On a 12 mm spindle sit two 6001 bearings whose outer rings are held exactly 16.00 mm apart. Design the ring between their inner rings, which sets the preload when a nut clamps the inner stack with about 3 kN. Under a light 20 N load, the inner and outer rings of a pair are found to be offset by 0.04 to 0.14 mm in total, depending on the pair; the preload needs 0.01 mm beyond that, within 0.005 mm. The fixed ring around it has a 23 mm bore, and the inner rings' faces are about 17 mm across. The yearly number is 24.

If this ring were as long as the outer one, the nut would clamp it solid and leave the bearings' play in place. It must be shorter by the measured offset plus 0.01 mm, which is 0.05 to 0.15 mm. The nominal length is therefore 15.9 mm, and each ring is ground to suit its own pair.

Drawing the inner rings together also spreads the bearings' lines of contact, which stiffens the spindle against tilting.

I turn it from 303 stainless and grind the faces. The 12.1 mm bore slips over the spindle. The 16 mm outside stays on the inner rings and clears the fixed ring by 3.5 mm. With its chamfers the face has 71 mm², so 3 kN give 42 MPa. The ring shortens by about 0.003 mm, which is inside the tolerance.

The part in CadQuery (millimetres):

```python
"""Inner spacer."""

import cadquery as cq

BEARING_BORE = 12
SPACER_L = 16
PRELOAD = 0.1
SPINDLE_COLLAR = 16


def ring(bore, outside, length, edge=0.3):
    sleeve = cq.Workplane("XY").circle(outside / 2).extrude(length)
    if edge:
        sleeve = sleeve.edges("%CIRCLE").chamfer(edge)
    return sleeve.cut(cq.Workplane("XY").circle(bore / 2).extrude(length))


INNER_SPACER = (BEARING_BORE + 0.1, SPINDLE_COLLAR, SPACER_L - PRELOAD)

result = ring(*INNER_SPACER)
```
